We need the underside of a spraying drone's body, to keep pesticide and wash water off the frame. It lives in full sun.

Datum: body centre at arm-axis height, z up.

- Upper cover: meets it at z = 0 on a shared outline, 172 mm out at both ends and at the arms (30°, 90° and so on), drawn in to about 145 mm at 60°, 120°, 240° and 300°.
- Arm collars: 58 mm necks, on the arm axes.
- Leads inside: down to z = −41; just ahead of the battery tray, at x = −108, down to z = −72.
- Battery tray: 200 × 139 mm, underside at z = −78.4. Tank hangers clamp up to it with eight M4 screws at x = −62, −8, 46, 88, y = ±59; the tray takes their load.
- Legs: 15.9 mm, leaning out 18°, through x = ±73, y = ±88 at z = −45.
- Panel socket: 15 mm, at (22, −48).
- End lamps: z = −13, two lights 11 mm apart, locating pegs 28 mm apart.

Yearly need: 150.

The shell is a large, thin tray that carries no load beyond being clamped, and only 150 are needed, so I vacuum-form it over a one-sided tool. ASA stands the sun.

Walls are 1.6 mm with 3° of draft. The main floor lies at z = −45.5, which leaves about 3 mm under the leads. From it a belly, 236 × 147 mm at its foot, drops to z = −80, so that the tray stands on its inner face and the hangers clamp the sheet flat. Floor edges are rounded to 7 and 5 mm.

Half-round notches of 58 mm take the collars. The rim stops 0.2 mm short of z = 0 for a seal. Leg holes are 17 mm and lean with the legs, leaving a narrow ring for sealant. Two 4.5 mm drains at x = ±107 lie just beyond the tray's ends, where water can reach them. All holes are drilled after forming.

The part in FreeCAD (millimetres):

```python
"""Lower shell."""

import math
import FreeCAD as App
import Part
from FreeCAD import Vector

ARM_Z = 456
ARMS = [30, 90, 150, 210, 270, 330]
CLEAR = {3: 3.4, 4: 4.5, 5: 5.5}
QUARTERS = [(1, 1), (-1, 1), (-1, -1), (1, -1)]
SHELL_WALL, SEAM = 1.6, 0.4
BODY_R = 172
BODY_QUARTER = [(BODY_R, 28, 60), (167, 55, 12), (129.5, 120, 12), (70, 115, 55), (39, BODY_R, 12)]  # x, y, corner radius
FLOOR_Z = -45.5
FLOOR_EDGE = 7
SHELL_DRAFT = 3
BELLY_L, BELLY_W, BELLY_Z, BELLY_CORNER = 236, 147, -80, 18
COLLAR_NECK = 58
LAMP_Z = -13
LAMP_HOLES = [(-14, 3), (-5.5, 9), (5.5, 9), (14, 3)]  # y, diameter: two for the bezel's pegs and two for the light
HARNESS_AT, HARNESS_HOLE = (22, -48), 15
BELLY_DRAINS = [(107, 0), (-107, 0)]
SKID_Y = 215
SKID_Z = 20
LEG_X = 73
LEG_LEAN = 18
HANGER_XS = [-62, -8, 46, 88]
HANGER_TOP_Y = 59


def rounded_outline(corners, inset, z):
    """A wire round the counterclockwise corners (x, y, corner radius), moved inwards by inset."""
    arcs = []
    for i, (x, y, radius) in enumerate(corners):
        before = corners[i - 1]
        after = corners[(i + 1) % len(corners)]
        corner = Vector(x, y, z)
        u = (corner - Vector(before[0], before[1], z)).normalize()
        v = (Vector(after[0], after[1], z) - corner).normalize()
        half_turn = u.getAngle(v) / 2
        to_centre = (v - u).normalize()
        side = 1 if u.cross(v).z > 0 else -1  # -1 at a hollow corner
        corner = corner + to_centre * (side * inset / math.cos(half_turn))
        r = radius - side * inset
        t = r * math.tan(half_turn)
        middle = corner + to_centre * (r / math.cos(half_turn) - r)
        arcs.append(Part.Arc(corner - u * t, middle, corner + v * t))
    edges = []
    for arc, following in zip(arcs, arcs[1:] + arcs[:1]):
        edges.append(arc.toShape())
        edges.append(Part.LineSegment(arc.EndPoint, following.StartPoint).toShape())
    return Part.Wire(edges)


def both_sides(half):
    return [*half, *[(-c[0], *c[1:]) for c in reversed(half)]]


def all_round(quarter):
    half = both_sides(quarter)
    return [*half, *[(c[0], -c[1], *c[2:]) for c in reversed(half)]]


def leg_y(height):
    return SKID_Y - (height - SKID_Z) * math.tan(math.radians(LEG_LEAN))


def lower_body(wall=0):
    """The outside of the lower shell with its battery belly, or with a wall its inside."""
    draft = math.tan(math.radians(SHELL_DRAFT))
    floor_z = FLOOR_Z + wall
    belly_z = BELLY_Z + wall

    plan = all_round(BODY_QUARTER)
    body = Part.makeLoft([
        rounded_outline(plan, wall, 0),
        rounded_outline(plan, wall - floor_z * draft, floor_z),
    ], True, True)
    body = body.makeFillet(FLOOR_EDGE - wall, [e for e in body.Edges if e.CenterOfMass.z < floor_z + 0.01])

    belly_plan = all_round([(BELLY_L / 2, BELLY_W / 2, BELLY_CORNER)])
    belly_h = FLOOR_Z - BELLY_Z + 4
    belly = Part.makeLoft([
        rounded_outline(belly_plan, wall, belly_z),
        rounded_outline(belly_plan, wall - belly_h * draft, belly_z + belly_h),
    ], True, True)
    body = body.fuse(belly).removeSplitter()
    body = body.makeFillet(5 - wall, [e for e in body.Edges if e.CenterOfMass.z < belly_z + 0.01])

    # where the belly meets the floor
    joint = [
        e for e in body.Edges
        if abs(e.CenterOfMass.z - floor_z) < 0.01
        and abs(e.CenterOfMass.x) < BELLY_L / 2 + 5
        and abs(e.CenterOfMass.y) < BELLY_W / 2 + 5
    ]
    return body.makeFillet(2 + wall, joint)


HANGER_TOPS = [(x, j * HANGER_TOP_Y) for x in HANGER_XS for j in (1, -1)]
LEG_HOLE = 17

shell = lower_body().cut(lower_body(SHELL_WALL))

# seam and notches
shell = shell.cut(Part.makeBox(3 * BODY_R, 3 * BODY_R, SEAM, Vector(-1.5 * BODY_R, -1.5 * BODY_R, -SEAM / 2)))
notch = Part.makeCylinder(COLLAR_NECK / 2, 20, Vector(BODY_R - 10, 0, 0), Vector(1, 0, 0))
shell = shell.cut([notch.rotated(Vector(0, 0, 0), Vector(0, 0, 1), angle) for angle in ARMS])

holes = []
for y, d in LAMP_HOLES:
    holes.append(Part.makeCylinder(d / 2, 2 * (BODY_R + 5), Vector(-BODY_R - 5, y, LAMP_Z), Vector(1, 0, 0)))
for x, y in HANGER_TOPS + BELLY_DRAINS:
    holes.append(Part.makeCylinder(CLEAR[4] / 2, 10, Vector(x, y, BELLY_Z - 5)))
holes.append(Part.makeCylinder(HARNESS_HOLE / 2, 10, Vector(*HARNESS_AT, BELLY_Z - 5)))
lean = math.radians(LEG_LEAN)
for i, j in QUARTERS:
    centre = Vector(i * LEG_X, j * leg_y(ARM_Z + FLOOR_Z), FLOOR_Z)
    axis = Vector(0, -j * math.sin(lean), math.cos(lean))
    holes.append(Part.makeCylinder(LEG_HOLE / 2, 14, centre - axis * 7, axis))

result = shell.cut(holes).removeSplitter()
Part.show(result)
```
